A belt runs in an open pocket along one side of a robot's forearm and must be shut off from spatter, dust and fingers, on a machine that gets knocked against steel frames. Taking the wrist's bend axis as datum, with x back and z up, the pocket's flat rim is 6 mm wide; it rounds the axis at 62 mm radius and widens to a root between z = 13 and 106 mm that ends at x = 445. M4 threads lie at (21, 54), (242, 99), (433, 79), (435, 22), (264, 19.5), (45, −37) and (−54, −13.5). A turning motor shaft stands 6 mm out of the rim's plane, and the closure may stand 25 mm proud. 600 a year.

Knocks against steel rule out thin sheet, so the cover is a shallow aluminium dish, sand cast in A356 with a 4 mm crown.

It stands 13 mm high and is 9 mm deep inside, which leaves 3 mm over the motor's shaft end. The outline matches the forearm's rim. Above a 4 mm edge the sides slope inward to a crown rounded at 8 mm, so the cover slides off an obstacle rather than hooking on it. The same slope lets the pattern leave the sand.

The seven M4 screws sit in scallops 12 mm wide, on seats 4.5 mm above the rim. Their heads end 4.5 mm below the crown, out of the way of blows. The metal under each head is solid.

Machining is limited to facing the rim, which closes on the forearm, and cutting the scallops and holes.

CAD program (FreeCAD, mm):

```python
"""Far cover."""

import math
import FreeCAD as App
import Part
from FreeCAD import Vector

STOCK = 2.5  # on the machined faces of castings
TIP_R, FORK_TOP, FORK_LOW, FORK_REAR = 62, 106, 13, 445
FORK_WALL = 6
COVER_H, COVER_RIM, COVER_SEAT, COVER_WALL = 13, 4, 4.5, 4
COVER_SCREWS = [(21, 54), (242, 99), (433, 79), (435, 22), (264, 19.5), (45, -37), (-54, -13.5)]
Y = Vector(0, 1, 0)


def hub(u, v, r):
    """A circle that an outline wraps round; other nodes are corners (u, v, radius)."""
    return (u, v, r, True)


def rounds(nodes, inset=0):
    """An anticlockwise outline as its rounds: (start, middle, end), joined by straight lines."""
    wrap = [n[2] if len(n) > 3 else 0 for n in nodes]
    heading = [math.atan2(b[1] - a[1], b[0] - a[0]) + math.asin((ra - rb) / math.dist(a[:2], b[:2]))
               for a, b, ra, rb in zip(nodes, nodes[1:] + nodes[:1], wrap, wrap[1:] + wrap[:1])]
    parts = []
    for k, node in enumerate(nodes):
        into, u, v = heading[k - 1], node[0], node[1]
        r = wrap[k]
        if r:
            turn = (heading[k] - into) % math.tau
        else:
            turn = (heading[k] - into + math.pi) % math.tau - math.pi
            r = math.copysign(node[2], turn)
            u, v = u - r * math.sin(into + turn / 2) / math.cos(turn / 2), v + r * math.cos(into + turn / 2) / math.cos(turn / 2)
        r -= inset
        parts.append([(u + r * math.sin(into + turn * t), v - r * math.cos(into + turn * t)) for t in (0, 0.5, 1)])
    return parts


def outline(nodes, y, inset=0):
    """The outline as a wire at y, drawn in x and z."""
    parts = [[Vector(u, y, v) for u, v in part] for part in rounds(nodes, inset)]
    edges = []
    for (start, middle, end), following in zip(parts, parts[1:] + parts[:1]):
        edges.append(Part.Arc(start, middle, end).toShape())
        if end.distanceToPoint(following[0]) > 1e-6:
            edges.append(Part.LineSegment(end, following[0]).toShape())
    return Part.Wire(edges)


def lean(height, degrees):
    return abs(height) * math.tan(math.radians(degrees))


def block(nodes, *ends):
    """A solid between two outlines, each given as (y, inset)."""
    return Part.makeLoft([outline(nodes, y, inset) for y, inset in ends], True, True)


def round_top(shape, y, radius):
    """Fillets the edges that lie at y."""
    return shape.makeFillet(radius, [e for e in shape.Edges if abs(e.CenterOfMass.y - y) < 1e-3])


CLEARANCE = {3: 3.4, 4: 4.5, 5: 5.5, 6: 6.6, 8: 9, 10: 11}

FORK = [hub(0, 0, TIP_R), (58, -38, 40), (228, FORK_LOW, 200), (FORK_REAR, FORK_LOW, 16), (FORK_REAR, 82, 16), (384, FORK_TOP, 60), (236, FORK_TOP, 60), (45, 60, 60)]

# A belt cover, standing from its rim toward +y
skin = round_top(block(FORK, (COVER_RIM, 1.5), (COVER_H, 5.7)), COVER_H, 8)
rim = block(FORK, (0, lean(STOCK, 2)), (COVER_RIM, lean(COVER_RIM + STOCK, 2)))
cover = skin.fuse(rim).removeSplitter()

# The room inside, with a boss left standing round each screw
room_top = COVER_H - COVER_WALL
room = round_top(block(FORK, (-STOCK - 1, FORK_WALL - 1), (room_top, FORK_WALL + 5)), room_top, 3)
bosses = [Part.makeCone(8.5, 10, COVER_H + 2, Vector(x, -STOCK - 2, z), Y) for x, z in COVER_SCREWS]
room = room.cut(bosses)
cover = cover.cut(room).removeSplitter()

scallops = [Part.makeCylinder(12 / 2, COVER_H - COVER_SEAT + 0.5, Vector(x, COVER_SEAT, z), Y) for x, z in COVER_SCREWS]
screw_holes = [Part.makeCylinder(CLEARANCE[4] / 2, COVER_SEAT + 1.5, Vector(x, -1, z), Y) for x, z in COVER_SCREWS]
cover = cover.cut(scallops).cut(screw_holes)

result = cover.removeSplitter()
Part.show(result)
```
